A drone's spray tank hangs from its four legs, and this is the piece between leg and tank. With liquid, packs and pump about 16 kg hang there, and a hard pull-up doubles it: 78 N on each.

The leg is an 18 mm tube that leans 19 degrees, its top inboard. Zero is a point on its axis. The tank has a level ledge 15 mm below zero, and an M5 bolt rises through it 24.4 mm inboard; its nut, 8 mm across flats, goes on top and is hard to reach with a spanner. A cap closes round the leg from the outboard side, with M3 screws 15 mm to either side of the axis. A 3 x 24 mm pin crosses the leg 7 mm further up its axis and stands out on both sides.

Chemicals run down the leg. The leg must not be crushed. Volume is 12,000 a year.

I split the clamp through the leg's axis, so this half is moulded in PA6-GF30 with the mould parted at that face. The wall round the leg is 2.8 mm. Each half stops 0.4 mm short of the axis plane, so the screws grip the tube before the halves meet. The grip can stay light, because a half-round groove holds the pin, which keeps the bracket from sliding down the leg or turning.

A foot 22 mm wide and 4.5 mm thick lies on the ledge. From the bolt to the clamp's wall is about 17 mm, so 78 × 17 / 74 mm³ gives 18 MPa, before its gussets help.

The two gussets stand about 8.4 mm apart at the bolt. That is less than the M5 nut's corners, so they hold the nut and nobody needs a spanner there. The M3 nuts sit in hexagonal pockets in the ears. Only the 5.5 mm bolt hole is drilled.

The model, in CadQuery:

```python
"""Tank bracket."""

import math
import cadquery as cq

UP = (0, 0, 1)
EAST = (1, 0, 0)
NORTH = (0, 1, 0)
BOTH = (-1, 1)
CLEAR = {3: 3.4, 4: 4.5, 5: 5.5}
DRAFT = 0.6  # mouldings


def polar(radius, angle):
    return radius * math.cos(math.radians(angle)), radius * math.sin(math.radians(angle))


def slope(length, angle=DRAFT):
    return length * math.tan(math.radians(angle))


LEG_D = 18
SPLAY = 19
SKID_Y = 250
FOAM_D = 36
SKID_Z = FOAM_D / 2
TEE_WALL = 2.8
PINCH_X = 15
PINCH_GAP = 0.4
PINCH_T = 4.5
CROSS_PIN = (3, 24)
BRACKET_PIN = 7
NUT_POCKET = (5.7, 1.5)  # across flats and deep, for ISO 10511 M3
LEDGE_Z = (208, 240)
HANGER_Y = 144
BRACKET_H, BRACKET_FOOT = 30, 4.5
BRACKET_Z = LEDGE_Z[1] + BRACKET_H / 2
BRACKET_Y = SKID_Y - slope(BRACKET_Z - SKID_Z, SPLAY)


def mirrored(half):
    """A closed outline from its half at +y."""
    return [*half, *[(x, -y) for x, y in reversed(half)]]


def outline(points, inset):
    """The corners of a counterclockwise polygon, set in by inset."""
    corners = [cq.Vector(*p) for p in points]
    inward = [cq.Vector(0, 0, 1).cross(b - a).normalized() for a, b in zip(corners, [*corners[1:], corners[0]])]
    corners = [c + (inward[k - 1] + inward[k]) * (inset / (1 + inward[k - 1].dot(inward[k]))) for k, c in enumerate(corners)]
    return [(c.x, c.y) for c in corners]


def oblong(x0, x1, y0, y1):
    return [(x0, y0), (x1, y0), (x1, y1), (x0, y1)]


def peg(at, along, d, length, end=None):
    """A cylinder, or a cone that ends at the diameter end, from a point along a direction."""
    if end is None:
        return cq.Solid.makeCylinder(d / 2, length, cq.Vector(at), cq.Vector(along))
    return cq.Solid.makeCone(d / 2, end / 2, length, cq.Vector(at), cq.Vector(along))


def tapered(points, workplane, length, angle, inset=0):
    """A prism over a polygon whose sides lean in by angle."""
    return (
        workplane.polyline(outline(points, inset)).close()
        .workplane(offset=length)
        .polyline(outline(points, inset + slope(abs(length), angle))).close()
        .loft(ruled=True)
    )


def nut_pocket(seat):
    """Keeps a nut that faces +y from turning."""
    flats, depth = NUT_POCKET
    plane = cq.Plane(origin=seat, xDir=UP, normal=NORTH)
    return tapered([polar(flats / math.sqrt(3), 60 * k) for k in range(6)], cq.Workplane(plane), depth + 1, -1)


LEG_UP = cq.Vector(0, *polar(1, 90 - SPLAY))
BRACKET_SPLIT = cq.Plane(origin=(0, 0, 0), xDir=EAST, normal=LEG_UP.cross(cq.Vector(EAST)))
BRACKET_EAR = PINCH_T + 2  # the seats of the pinch bolts, which are tightened to 0.3 N m


def leg_room():
    d, length = CROSS_PIN
    middle = LEG_UP * BRACKET_PIN
    leg = cq.Workplane(obj=peg(LEG_UP * -BRACKET_H, LEG_UP, LEG_D, 2 * BRACKET_H))
    return leg.union(peg(middle - cq.Vector(length / 2 + 0.3, 0, 0), EAST, d + 0.1, length + 0.6))


low = -BRACKET_H / 2
piece = cq.Workplane(obj=peg(LEG_UP * -BRACKET_H, LEG_UP, LEG_D + 2 * TEE_WALL, 2 * BRACKET_H))
piece = piece.intersect(tapered(oblong(-30, 30, low + 1, -low), cq.Workplane("XZ", origin=(0, -8, 0)), -30, 1))

# a flange along the split carries the ears
flange = tapered(
    mirrored([(PINCH_X + 3, 3), (11, 13), (-11, 13), (-PINCH_X - 3, 3)]),
    cq.Workplane("XZ", origin=(0, -8, 0)), -20, 1,
)
flange = flange.cut(cq.Workplane(BRACKET_SPLIT).workplane(offset=PINCH_T).rect(100, 100).extrude(50))
piece = piece.union(flange)
for i in BOTH:
    piece = piece.union(peg((i * PINCH_X, -3, 0), NORTH, 10.5, BRACKET_EAR + 3 + NUT_POCKET[1], 9.5))

# the foot that lies on the tank's ledge; its gussets keep the nut from turning
reach = BRACKET_Y - HANGER_Y + 7
piece = piece.union(
    tapered(
        oblong(-11, 11, low, low + BRACKET_FOOT),
        cq.Workplane("XZ", origin=(0, -6, 0)), -reach - 6, DRAFT, inset=-slope(reach - 19),
    )
)
gusset_top = cq.Plane(origin=(0, reach - 2, low + BRACKET_FOOT - 0.5), xDir=EAST, normal=(0, 0.6, 1))
gusset = tapered(oblong(3.95, 7, low + 2, 6), cq.Workplane("XZ"), -reach, DRAFT)
gusset = gusset.cut(cq.Workplane(gusset_top).rect(100, 100).extrude(50))
piece = piece.union(gusset).union(gusset.mirror("YZ"))

piece = piece.cut(cq.Workplane(BRACKET_SPLIT).workplane(offset=PINCH_GAP).rect(100, 100).extrude(-50))
piece = piece.cut(leg_room())
for i in BOTH:
    seat = (i * PINCH_X, BRACKET_EAR, 0)
    piece = piece.cut(peg(seat, (0, -1, 0), CLEAR[3] + 0.2, 8, CLEAR[3] - 0.1))
    piece = piece.cut(nut_pocket(seat))

piece = piece.cut(
    cq.Workplane("XY", origin=(0, BRACKET_Y - HANGER_Y, low - 0.5))
    .circle(CLEAR[5] / 2)
    .extrude(BRACKET_FOOT + 0.5)
)

result = piece
```
